This inner wall of a circuit breaker's frame stands at x -50 and carries shafts and control gear. Places are mm rearward/up.

Room: floor 58, roof 495; the back's inner face runs 174/495, 174/280.5, 219/115, then level. The floor's front lip ends at 7.

- Main bearing seat, 47 mm: 147/180.
- Rocker shaft, 16 mm: 235/89, half of a rocker's 4.7 kN.
- Flanged bushes, 5 mm long under the flange: 14 mm at 44/262, 18 at 130/249, 10 at 102/417.
- Passing: 16 mm shaft 150/287; 14 mm pin head 34/82; 35 mm grommet 145/469.
- Pressed in: 10 mm stop 182.6/194.5; 4 mm post 143/112.
- M4 screws into the switch: 57/354, 93/394. Brackets: M4 at 20/352, 20/366; M5 at 40/187, 40/207.
- A button's well, 39 mm round at x -70, 282 up, reaches back to 18.
- A buffer's pad meets the left face at the floor, 156 to 208.

We need 1,500 a year.

Most of this wall is holes whose places are given, so the choices left are thickness, outline and how the seats are made true.

It is 5 mm S235, laser-cut. Five millimetres fills the length of the flanged bushes, and half a rocker's load, 2.35 kN on 16 x 5 mm, is 29 MPa. The M4 and M5 bracket threads get six turns or more, so they are tapped in the wall and need no nuts.

The edge follows the folded back, where it is welded. In front it starts at 11, 4 mm behind the floor's lip. It ends at 258, which leaves 15 mm of steel behind the rocker shaft's hole. A notch 10 mm deep and 28 high clears the button's well, which would otherwise run into the front edge.

The seats of the rocker shaft and of the 14 and 18 mm bushes are reamed in line through the welded frame, because welding shifts the walls. The 10 mm holes for bush and stop and the post's 4 mm hole are reamed to H7 in the flat blank: a laser holds about 0.1 mm, and stop and post are pressed in with only 0.04 and 0.025 mm. The passing shaft gets a 17 mm hole and the pin head 16.

The model, in FreeCAD:

```python
"""Partition B. x = 0 is the middle of the wall, which stands at x -50 in the frame; y runs rearward and z up."""

from math import acos, asin, atan2, cos, degrees, dist, radians, sin, tan

import FreeCAD as App
import Part
from FreeCAD import Vector


def polar(centre, radius, angle):
    return centre[0] + radius * cos(radians(angle)), centre[1] + radius * sin(radians(angle))


def heading(a, b):
    return degrees(atan2(b[1] - a[1], b[0] - a[0])) % 360


def knee(a, reach_a, b, reach_b, side):
    """Where a bar about a meets a bar about b, left (1) or right (-1) of the line from a to b."""
    span = dist(a, b)
    return polar(a, reach_a, heading(a, b) + side * degrees(acos((reach_a**2 + span**2 - reach_b**2) / (2 * reach_a * span))))


RIGHT = Vector(1, 0, 0)
SIDES = (-1, 1)
RUN = 0.05
BLADE_Y = 143
BLADE_POST_Z = 67
FRAME_FRONT = 6
FRAME_BOTTOM = 55
FRAME_TOP = 499
FRAME_T = 4
BACK_Y, KINK_Z, DECK_FRONT, DECK_Z, FRAME_REAR, FRAME_BEND = 178, 281, 222, 119, 408, 5
FLOOR_T = 3
FLOOR_Z = FRAME_BOTTOM + FLOOR_T
WALL_T = 5
WALL_FRONT = 11
WALL_REAR = 258
CABLE_HOLE = (145, 469)
MAIN_SEAT_D = 47
BUTTON_Z = 282
WINDOW_Z = 417
COUNTER_Z = 359
POLE_Y = 330
GAP, WIPE = 9, 3.5
MAIN = (147, 180)
ROCK = (235, 89)
LEVER = (150, 287)
RELEASE = (44, 262)
CATCH = (130, 249)
FLAG = (102, WINDOW_Z)
AUX = (75, 374)
PIVOT_D = 16
PIN_D = 10
FLAG_D = 8
PIN_HEAD_D = 14
ROCKER_FRONT = ROCK[0] - MAIN[0]
ROCKER_REAR = POLE_Y - ROCK[0]
ROCKER_TILT = degrees(asin((GAP + WIPE) / 2 / ROCKER_REAR))
ROCKER_PIN = polar(ROCK, ROCKER_FRONT, 180 - ROCKER_TILT)
CRANK_R = 32
TOGGLE_L = 65.5
ARM_R = 42
CRANK_PIN = knee(MAIN, CRANK_R, ROCKER_PIN, TOGGLE_L, -1)
SWING = heading(MAIN, knee(MAIN, CRANK_R, polar(ROCK, ROCKER_FRONT, 180 + ROCKER_TILT), TOGGLE_L, -1)) - heading(MAIN, CRANK_PIN)
BUFFER_ANGLE = -40
OVERRUN = 1.5
EYE_R = 11
ARM_HUB_R = 19
CLEVIS_H = 24
CLOSING_ANCHOR = (34, FLOOR_Z + CLEVIS_H)
STOP_FLANK = BUFFER_ANGLE + SWING + OVERRUN + degrees(acos((ARM_HUB_R - EYE_R) / ARM_R))
CLOSING_STOP = polar(polar(MAIN, ARM_HUB_R + PIN_D / 2 + RUN, STOP_FLANK), 30, STOP_FLANK - 90)
TRIP_BRACKET_SCREWS = [(40, 187), (40, 207)]
RETURN_SPAN = 45
BLADE_ANCHOR = (BLADE_Y, BLADE_POST_Z + RETURN_SPAN)
AUX_SCREWS = [(AUX[0] + s * 18, AUX[1] + s * 20) for s in SIDES]
COUNTER_SCREWS = [(20, COUNTER_Z + s * 7) for s in SIDES]
GROMMET_HOLE = 35


def outline(*corners):
    """A face on the wall's left side through corners (y, z), or (y, z, radius) where they are rounded."""
    points = [Vector(-WALL_T / 2, corner[0], corner[1]) for corner in corners]
    runs = []
    for i, corner in enumerate(corners):
        at = points[i]
        if len(corner) < 3:
            runs.append([at])
            continue
        a = (points[i - 1] - at).normalize()
        b = (points[(i + 1) % len(points)] - at).normalize()
        half, radius = a.getAngle(b) / 2, corner[2]
        runs.append([at + a * (radius / tan(half)), at + (a + b).normalize() * (radius / sin(half) - radius), at + b * (radius / tan(half))])
    edges = []
    for run, following in zip(runs, runs[1:] + runs[:1]):
        if len(run) == 3:
            edges.append(Part.Arc(*run).toShape())
        if (run[-1] - following[0]).Length > 1e-6:
            edges.append(Part.makeLine(run[-1], following[0]))
    return Part.Face(Part.Wire(edges))


def window(at, w, h, *radius):
    u0, v0, u1, v1 = at[0] - w / 2, at[1] - h / 2, at[0] + w / 2, at[1] + h / 2
    return outline(*[(u, v, *radius) for u, v in ((u0, v0), (u1, v0), (u1, v1), (u0, v1))])


def beside(line, t):
    """The line that runs t to the left of this one."""
    ways = [heading(a, b) for a, b in zip(line, line[1:])]
    turns = [0, *[(b - a + 180) % 360 - 180 for a, b in zip(ways, ways[1:])], 0]
    return [polar(p, t / cos(radians(turn / 2)), way + turn / 2 + 90) for p, way, turn in zip(line, ways[:1] + ways, turns)]


BACK_LINE = [(FRAME_REAR, FRAME_BOTTOM), (FRAME_REAR, DECK_Z), (DECK_FRONT, DECK_Z), (BACK_Y, KINK_Z), (BACK_Y, FRAME_TOP), (FRAME_FRONT, FRAME_TOP)]
BACK_INSIDE = [(*p, *r) for p, r in zip(beside(BACK_LINE, FRAME_T), ([], [FRAME_BEND], [FRAME_BEND + FRAME_T], [FRAME_BEND + FRAME_T], [FRAME_BEND], []))]
holes = [
    ([MAIN], MAIN_SEAT_D), ([ROCK], PIVOT_D), ([RELEASE], 14), ([CABLE_HOLE], GROMMET_HOLE),
    ([CATCH], PIVOT_D + 2), ([LEVER], PIVOT_D + 1), ([FLAG], FLAG_D + 2), ([CLOSING_STOP], PIN_D),
    (AUX_SCREWS, 4.5), (COUNTER_SCREWS, 4), (TRIP_BRACKET_SCREWS, 5),
    ([CLOSING_ANCHOR], PIN_HEAD_D + 2), ([BLADE_ANCHOR], 4),
]

under_deck, roof = DECK_Z - FRAME_T, FRAME_TOP - FRAME_T
wall = outline((WALL_REAR, FLOOR_Z), (WALL_REAR, under_deck), *BACK_INSIDE[2:5], (WALL_FRONT, roof), (WALL_FRONT, FLOOR_Z)).extrude(RIGHT * WALL_T)
cutters = [Part.makeCylinder(d / 2, WALL_T, Vector(-WALL_T / 2, y, z), RIGHT) for places, d in holes for y, z in places]
cutters.append(window((WALL_FRONT, BUTTON_Z), 20, 28, 3).extrude(RIGHT * WALL_T))  # room for the button's well

result = wall.cut(cutters)
Part.show(result)
```
